Seven rough-faced pebble links give a gold-coloured bracelet its bulk, and this is the outer body of one; that makes 4,200 a year. It hangs between two parallel 0.7 mm pins, 11.4 mm apart, which run across the row 1.2 mm below the face. Each pin is 2.9 mm long, goes in last from one edge of the row, and ends blind in the farther knuckle. On each pin the neighbour has two knuckles, 1.5 mm across and 1.1 mm wide, centred 1.2 mm either side of the middle line. Each joint turns from straight, where the faces should meet, to 32° of curl toward the skin, and should not show from outside. A 0.3 mm pierced plate closes the back, 1.0 mm below the pins' axes. A snag can load one pin with 96 N. The link may be up to 11 mm wide, has to be light, and must be safe on skin at a price far below solid gold.

At 4,200 a year a wax die pays, and casting gives the pebble, its texture and both hinge ends in one piece. I use phosphor bronze, which holds no nickel or lead and takes gold plating.

Each end has one tongue, 1.1 mm wide and 1.5 mm across, with a 0.75 mm hole. The eye's section is 1.1 × 0.75 = 0.825 mm², so 96 N gives 116 MPa, against about 150 MPa at yield.

Beside each tongue are two arched pockets, 0.9 mm in radius, for the neighbour's knuckles. The face runs over them as a lip, 0.3 mm thick at its thinnest, and hides the joint when the row is flat; on the wrist the seam opens a little. The ends are square above the pins, so that the faces butt, and mitred 16° below.

The hollow is 1.15 mm deep and leaves 1 mm of face under the texture. Walls start at 0.55 mm and slope at 30°, which lets the core draw. Outside the pockets, though, which reach 1.85 mm from the middle line, the side walls are thinnest at the seam. The outline there stands 2.5 mm either side of the middle line, which leaves 0.65 mm of wall; at about 1.9 mm it would leave only 0.03–0.13 mm, too thin to cast. The hollow follows the back plate's narrower outline, so the plate still covers it, and stands up to 0.5 mm inside the shell's edge at the corners. The bark grooves are only 0.05 mm deep, so they cost little thickness.

The model, in CadQuery:

```python
"""Large shell."""

import cadquery as cq
from math import radians, sin, tan

# Outlines are corners (x, y, radius). The shell's is 2.5 either side at the seams, for a wall outside the pockets
LARGE = [(-3.7, 4.7, 4), (-7.8, 0.2, 2), (-4.7, -3.8, 5.5), (-1.3, -5.5, 4.5), (4.5, -3.4, 8), (8.7, -0.3, 2), (3.9, 4.2, 4)]
PLATE = [(-3.7, 4.7, 4), (-6.9, 0.2, 2), (-4.7, -3.8, 5.5), (-1.3, -5.5, 4.5), (4.5, -3.4, 8), (7.2, 0, 2), (3.9, 4.2, 4)]  # the back plate's, which the hollow follows
LARGE_L = 11.4
DEPTH, FACE, EDGE_R = 2.5, 1.2, 0.1  # a link's depth, and its face's height above the pins
RIM = 0.55
FACE_T = 1
WALL_DRAFT = 30  # the wall thickens from the rim to the face
BARK_SLANT, BARK_PITCH, BARK_MARGIN = -19, 0.38, 0.3
CUT_L, CUT_W, CUT_DEPTH = 2.4, 0.28, 0.05
MOST_BEND = 32
KNUCKLE_D, KNUCKLE_PLAY, SIDE_PLAY = 1.5, 0.15, 0.1
TONGUE_W, CHEEK_W = 1.1, 1.1  # a large link's tongue turns between two cheeks of the small link
NECK = TONGUE_W + 2 * (SIDE_PLAY + CHEEK_W)
PIN_HOLE = 0.75
PIN_L = 2.9
PIN_END = PIN_L - NECK / 2
GRILLE_T = 0.3
SKIN = FACE - DEPTH  # the side of a grille that is worn
BACK = SKIN + GRILLE_T  # of a shell
ROOM_H = FACE - CUT_DEPTH - FACE_T - BACK
MITRE = -SKIN * tan(radians(MOST_BEND / 2))  # how far a frame stands back from the pin
BOTH_ENDS = (-1, 1)
PINS = [(side * LARGE_L / 2, 0) for side in BOTH_ENDS]


class Random:
    """Repeatable chance: the Mersenne Twister, MT19937."""

    def __init__(self, seed):
        state = [19650218]
        for k in range(1, 624):
            state.append((1812433253 * (state[-1] ^ (state[-1] >> 30)) + k) & 0xFFFFFFFF)
        k = 1
        for step in range(2 * 624 - 1):
            mixed = state[k - 1] ^ (state[k - 1] >> 30)
            if step < 624:
                state[k] = ((state[k] ^ (mixed * 1664525)) + seed) & 0xFFFFFFFF
            else:
                state[k] = ((state[k] ^ (mixed * 1566083941)) - k) & 0xFFFFFFFF
            k += 1
            if k == 624:
                state[0], k = state[-1], 1
        state[0] = 0x80000000
        self.words = self.twist(state)

    @staticmethod
    def twist(state):
        while True:
            for k in range(624):
                word = (state[k] & 0x80000000) | (state[(k + 1) % 624] & 0x7FFFFFFF)
                state[k] = state[(k + 397) % 624] ^ (word >> 1) ^ (0x9908B0DF if word & 1 else 0)
            for word in state:
                word ^= word >> 11
                word ^= (word << 7) & 0x9D2C5680
                word ^= (word << 15) & 0xEFC60000
                yield word ^ (word >> 18)

    def uniform(self, a, b):
        high = next(self.words) >> 5
        low = next(self.words) >> 6
        return a + (b - a) * ((high * 2**26 + low) / 2**53)


def rounded(corners, inset=0, z=0):
    """An outline through rounded corners, and inset."""
    outline = cq.Workplane("XY", origin=(0, 0, z))
    points = [cq.Vector(x, y, 0) for x, y, _ in corners]
    for k, corner in enumerate(points):
        radius = corners[k][2]
        before = (points[k - 1] - corner).normalized()
        after = (points[(k + 1) % len(points)] - corner).normalized()
        half = before.getAngle(after) / 2
        start = corner + before * (radius / tan(half))
        middle = corner + (before + after).normalized() * (radius / sin(half) - radius)
        end = corner + after * (radius / tan(half))
        outline = outline.lineTo(start.x, start.y) if k else outline.moveTo(start.x, start.y)
        outline = outline.threePointArc((middle.x, middle.y), (end.x, end.y))
    outline = outline.close()
    return outline.offset2D(-inset) if inset else outline


def pyramid(base, tip):
    outlines = [base] + [[a, b, tip] for a, b in zip(base, base[1:] + base[:1])]
    faces = [cq.Face.makeFromWires(cq.Wire.makePolygon([cq.Vector(*p) for p in points], close=True)) for points in outlines]
    return cq.Solid.makeSolid(cq.Shell.makeShell(faces))


def bark(field):
    """Graver cuts of uneven length, in slanting rows across a field of the face."""
    chance, cuts = Random(1), []
    rows = round(LARGE_L / 2 / BARK_PITCH)
    for row in range(-rows, rows):
        y = row * BARK_PITCH
        line = cq.Edge.makeLine(cq.Vector(-LARGE_L, y, FACE), cq.Vector(LARGE_L, y, FACE))
        line = line.rotate(cq.Vector(0, 0, 0), cq.Vector(0, 0, 1), BARK_SLANT)
        for span in field.intersect(line).Edges():
            length = span.Length()
            count = max(round(length / CUT_L + chance.uniform(-0.7, 0.7)), 1)
            ends = [0, *((k + chance.uniform(-0.3, 0.3)) / count for k in range(1, count)), 1]
            for a, b in zip(ends, ends[1:]):
                half = length * (b - a) / 2 - CUT_DEPTH
                belly = half * chance.uniform(-0.4, 0.4)
                cut = pyramid([(-half, 0, 0), (belly, -CUT_W / 2, 0), (half, 0, 0), (belly, CUT_W / 2, 0)], (belly, 0, -CUT_DEPTH))
                slant = BARK_SLANT + chance.uniform(-3, 3)
                cuts.append(cut.moved(cq.Location(span.positionAt((a + b) / 2), cq.Vector(0, 0, 1), slant)))
    return cuts


def make_large_pebble():
    """A bark face, and a tongue at each hinge; the ends are square before the pin and mitred behind it."""
    solid = rounded(LARGE, z=BACK).extrude(FACE - BACK).faces(">Z").edges().fillet(EDGE_R)
    for side in BOTH_ENDS:
        profile = [(0, DEPTH), (0, 0), (-MITRE, SKIN), (DEPTH, SKIN), (DEPTH, DEPTH)]
        solid = solid.cut(
            cq.Workplane("XZ")
            .polyline([(side * (LARGE_L / 2 + x), z) for x, z in profile])
            .close()
            .extrude(LARGE_L, both=True)
        )
    solid = solid.union(cq.Workplane("XZ").pushPoints(PINS).circle(KNUCKLE_D / 2).extrude(TONGUE_W / 2, both=True))

    field = (
        rounded(LARGE, BARK_MARGIN)
        .extrude(2 * FACE)
        .intersect(cq.Workplane("XY").box(LARGE_L - 2 * BARK_MARGIN, 2 * LARGE_L, LARGE_L))
    )
    return cq.Workplane(obj=solid.val().cut(*bark(field.val())))


def make_large_hollow():
    """A room with sloping walls, and an arched pocket for each knuckle of a neighbour."""
    arch = KNUCKLE_D / 2 + KNUCKLE_PLAY
    room = (
        rounded(PLATE, RIM, BACK)
        .extrude(ROOM_H, taper=WALL_DRAFT)
        .intersect(cq.Workplane("XY").box(LARGE_L - 2 * (MITRE + RIM), 2 * LARGE_L, LARGE_L))
    )
    for side in BOTH_ENDS:
        cheek = cq.Workplane("XZ", origin=(0, side * (NECK - CHEEK_W) / 2, 0))
        reach = CHEEK_W / 2 + SIDE_PLAY
        room = room.union(cheek.pushPoints(PINS).circle(arch).extrude(reach, both=True))
        room = room.union(
            cq.Workplane("XZ", origin=(0, side * (NECK - CHEEK_W) / 2, BACK + ROOM_H / 2))
            .pushPoints(PINS)
            .rect(DEPTH, ROOM_H)
            .extrude(reach, both=True)
        )
    return room


pin_holes = cq.Workplane("XZ", origin=(0, PIN_END, 0)).pushPoints(PINS).circle(PIN_HOLE / 2).extrude(LARGE_L)

result = make_large_pebble().cut(make_large_hollow()).cut(pin_holes)
```
